This plate carries a wiping pad under a light robot vacuum. It must rest on the floor by its own weight only, because any more would unload the driven wheels. The owner pulls it off by hand to rinse the pad and pushes it back.

Heights are from the floor:
- Pad: 2 mm thick, stuck under the plate.
- Robot's underside: at 7.0. Two upright slots run through it to 12.0, where each measures 2.1 by 6.2 mm. Their outer faces are 26.2 mm left and right of centre. Above them it is clear to 28.
- Free area: 40 mm to each side, 17 ahead and 24 behind the slots' line.

Let it drop 1 mm into hollows and rise at least 3. It gets wet often. The mould should have no slides. Annual need: 200,000.

Gravity alone should press it, so there is no spring, only a loose fit. The plate is 68 by 32 mm and 1.2 thick in ABS, about 2.8 g with its legs. From its top at 3.2 it can rise 3.8 before it meets the robot.

Two legs, 6 mm wide and 1 thick, stand in the slots with 0.2 mm of play. Barbs catch over the slots' upper ends once the plate has dropped 1 mm. To pass, each barb bends its leg by 0.7 mm. Over 10.6 mm that strains the root by 1.5 × 1 × 0.7 / 10.6² = 0.9%, which ABS takes repeatedly. The barbs' undersides slope at 40° to the pull, so it comes off at an estimated 6 N.

A barb would normally need a slide. Here a window in the plate under each one lets the mould's other half reach through and form it.

The part in CadQuery (millimetres):

```python
"""Mop plate. It hangs loosely in the base on two barbed legs, and pulls off by hand to be rinsed or to take a new pad."""

import math
import cadquery as cq

THIN = 1.2  # small mouldings and ducts
RIB = 1.0
SLIM_DRAFT = 0.6  # ribs, bosses and bores
SHUT_OFF = 3.0  # round openings, where the mould's halves shut on each other
MOP_SIZE = (68.0, 32.0, 2.0)
MOP_CORNER = 3.0
Z_MOP = MOP_SIZE[2] + THIN  # top of the floating plate, which presses the pad on the floor by its own weight alone
MOP_DROP = 1.0
LEG_X, LEG_W, LEG_PLAY, LEG_BARB, LEG_BARB_W, LEG_RAMP, Z_LEG_GUIDE = 26.0, 6.0, 0.2, 0.9, 4.0, 40.0, 12.0


def tan(degrees):
    return math.tan(math.radians(degrees))


LEG_WINDOW_X = LEG_X + LEG_BARB_W
Z_LEG_RAMP = Z_LEG_GUIDE + MOP_DROP - LEG_PLAY / tan(LEG_RAMP)
Z_LEG_BARB = Z_LEG_RAMP + LEG_BARB / tan(LEG_RAMP)


def barb_window(x0, z0, z1):
    """The room under the right barb, from x0 outward; it narrows upward to the barb's width."""
    half = LEG_BARB_W / 2 + (Z_LEG_BARB - z0) * tan(SHUT_OFF)
    return (
        cq.Workplane("XY", origin=((x0 + LEG_WINDOW_X) / 2, 0, z0))
        .rect(LEG_WINDOW_X - x0, 2 * half)
        .extrude(z1 - z0, taper=SHUT_OFF)
    )


top = Z_LEG_BARB + 2
face = lambda z: LEG_X + (z - Z_LEG_RAMP) * tan(SLIM_DRAFT)

barb = (
    cq.Workplane("XZ")
    .polyline([(LEG_X - 0.5, Z_LEG_RAMP), (LEG_X, Z_LEG_RAMP), (LEG_X + LEG_BARB, Z_LEG_BARB), (LEG_X - 0.2, top), (LEG_X - 0.5, top)])
    .close()
    .extrude(LEG_W, both=True)
    .intersect(barb_window(LEG_X - RIB, Z_LEG_RAMP, top))
)

window = barb_window(face(Z_MOP) - THIN * tan(SHUT_OFF), MOP_SIZE[2], Z_MOP)

leg_sides = (
    cq.Workplane("XY", origin=(LEG_X, 0, Z_MOP))
    .rect(2 * LEG_X, LEG_W)
    .extrude(top - Z_MOP, taper=SLIM_DRAFT)
)
leg = (
    cq.Workplane("XZ")
    .polyline([(face(Z_MOP) - RIB, Z_MOP), (face(Z_MOP), Z_MOP), (LEG_X, Z_LEG_RAMP), (LEG_X - 0.2, top), (face(top) - RIB, top)])
    .close()
    .extrude(LEG_W, both=True)
    .intersect(leg_sides)
    .union(barb)
)

result = (
    cq.Workplane("XY", origin=(0, 0, MOP_SIZE[2]))
    .box(MOP_SIZE[0], MOP_SIZE[1], THIN, centered=(True, True, False))
    .edges("|Z")
    .fillet(MOP_CORNER)
    .cut(window)  # a window under each barb
    .cut(window.mirror("YZ"))
    .union(leg)
    .union(leg.mirror("YZ"))
)
```
